To tension a rubber track, its idler shaft is pushed rearward along two side rails. One plate on the outside of each rail passes the push of a screw to the shaft's bearing.

Datum: the idler's axis, on the rail's outer face.
- The bearing sits behind the rail. Its four M10 bolts, on a 70 mm square, pass through slots in the rail and through this plate, and clamp everything once the track is tight.
- An M10 screw lies level with the axis, 17 mm out from the rail, and pushes from the front.
- The screw's fixed support begins 115 mm ahead. The idler must be able to move 45 mm towards it for changing a track, so the plate may reach 70 mm forward.
- Worst push: 1.3 kN, if the clamping slips under full braking.
- Constant mud and water; it must stay adjustable.
- 120 a year.

The screw works 17 mm off the rail, so the plate needs an upstanding ear, and the ear's root sets the thickness. At 1.3 kN with a lever of 15 mm to the plate's middle, the moment is 19.5 N m. An ear 36 mm wide and 4 mm thick takes that at about 205 MPa, below the 235 of S235. In 3 mm it would yield.

Laser cutting and one fold make the whole part, with no weld to rust. The ear stands 28 mm high, so the screw meets it well below its top. Its front face is 60 mm ahead of the axis, and 10 mm remain to the screw's support when the idler is fully forward.

The base is 96 mm square and spans the rail's slots under all four bolt heads. Its holes are 10.5 mm, close enough for the bearing to follow the plate. Zinc plating, not paint, keeps the sliding and clamping faces thin and hard.

CAD program (CadQuery, mm):

```python
"""Take-up plate. It lies on z = 0 about the idler's axis; the tension screw pushes the ear at +x."""

import cadquery as cq

PLATE_T = 4
UCF_PITCH = 70
TAKE_UP_SIDE = 100
TAKE_UP_EAR = 28

half, t = TAKE_UP_SIDE / 2, PLATE_T
plate = (
    cq.Workplane("XY")
    .rect(TAKE_UP_SIDE - 4, TAKE_UP_SIDE - 4)
    .extrude(t)
    .edges("|Z")
    .fillet(10)
    .faces(">Z")
    .workplane()
    .rarray(UCF_PITCH, UCF_PITCH, 2, 2)
    .hole(10.5)
)

# The section of a strip t thick, bent with inside radius t
outside = half + 2.5 * t
ear = (
    cq.Workplane("XZ")
    .moveTo(half - 2 * t, 0)
    .lineTo(outside - 2 * t, 0)
    .tangentArcPoint((outside, 2 * t), relative=False)
    .lineTo(outside, TAKE_UP_EAR)
    .lineTo(outside - t, TAKE_UP_EAR)
    .lineTo(outside - t, 2 * t)
    .tangentArcPoint((outside - 2 * t, t), relative=False)
    .lineTo(half - 2 * t, t)
    .close()
    .extrude(18, both=True)
)

result = plate.union(ear)
```
